The spring that lifts a pipette's piston needs something to push against, and the measured stroke needs a firm end. One small part under the piston's head does both. Heights are measured down from the head's underside.

- The piston's shank is 2.85 mm and its head 4.5 mm across.
- The return spring has 0.6 mm wire and is 9 mm across outside; it pushes up with 3.5 to 6.3 N. At the end of the stroke its other seat lies 13.2 mm down, and it closes solid at about 8 mm.
- At that same moment the part must land on a sprung sleeve about 6.9 mm across, with a 3.1 mm bore, whose top lies 8.2 mm down.
- The thumb can press with 40 N.
- It slides between ribs that leave 10.1 mm free at their narrowest.
- Off the pipette, piston, part and spring must hold together.
- 50,000 a year.

The length is set by the stop: 8.2 mm from head to sleeve. A guide 7 mm across runs down inside the spring, whose inside is 7.8 mm, and its end is the stop face.

The spring pushes on a flange 1.5 mm thick and 9.7 across, which clears the ribs. At the end of the stroke 13.2 − 1.5 = 11.7 mm is left for the spring, well clear of solid.

Under the flange a short spigot of 8 mm is 0.2 larger than the spring's inside, so the end coil grips it. The upper 4 mm of the bore is 0.08 mm smaller than the piston and presses on. In use the spring holds the part against the head, so both grips matter only in handling. Below them the bore opens to clear the shank.

At 40 N the head bears on about 10 mm², or 4 MPa, which is easy for acetal. The part is moulded, parted at the flange's upper face.

CAD program (CadQuery, mm):

```python
"""Upper positioner. The return spring holds it against the piston's head; the press fit only keeps it on in handling."""

import math
import cadquery as cq

DRAFT = math.tan(math.radians(0.6))
PISTON_D, LEAD, UL_A_TURN = 2.85, 1.6, 10
STOP_UL = 110
LIMIT = STOP_UL / UL_A_TURN * LEAD
THREAD_Z = 30
WHEEL_H = 16
WHEEL_Z = 65
SCREW_GRIP = 6
SCREW_Z = THREAD_Z - LIMIT
BUSH_FLANGE_H = 1.2
CAL_H = 8.5
CAL_Z = WHEEL_Z + WHEEL_H - CAL_H
CAL_TRAVEL = CAL_Z - WHEEL_Z - SCREW_GRIP  # each way: it takes up where the micrometer thread starts, and the scatter of the stack
ROD_Z = SCREW_Z - BUSH_FLANGE_H - CAL_TRAVEL
PISTON_HEAD_H = 1.5
PISTON_GRIP = 4
FLANGE_H = 1.5
FIRST_STOP_Z = 0
RETURN_SPRING = (0.6, 9, 11, 48)
SPRING_GRIP = 0.2
RETURN_GUIDE_D = 7


def drafted(d, z0, z1):
    """The (radius, z) corner at z1 of a round of diameter d at z0 that narrows toward z1."""
    return (d / 2 - DRAFT * abs(z1 - z0), z1)


def spring_spigot(spring, z, way):
    """The spring's end coil grips it, which keeps spring and part together off the pipette."""
    wire, outer = spring[:2]
    r, end = (outer + SPRING_GRIP) / 2 - wire, z + way * 1.5 * wire
    return [(r, z), (r, end), (r - 0.3, end + way * 0.6)]


length = ROD_Z - PISTON_HEAD_H - FIRST_STOP_Z
flange_d = RETURN_SPRING[1] + 0.7
bore_r = PISTON_D / 2 - 0.04
spigot = spring_spigot(RETURN_SPRING, -FLANGE_H, -1)

result = (
    cq.Workplane("XZ")
    .polyline(
        [
            (bore_r, 0),
            (flange_d / 2, 0),
            drafted(flange_d, 0, -FLANGE_H),
            *spigot,
            drafted(RETURN_GUIDE_D, 0, spigot[-1][1]),
            drafted(RETURN_GUIDE_D, 0, -length),
            (PISTON_D / 2 + 0.2, -length),
            drafted(PISTON_D + 0.4, -length, -PISTON_GRIP),
            (bore_r, -PISTON_GRIP),
        ]
    )
    .close()
    .revolve(360, (0, 0, 0), (0, 1, 0))
)
```
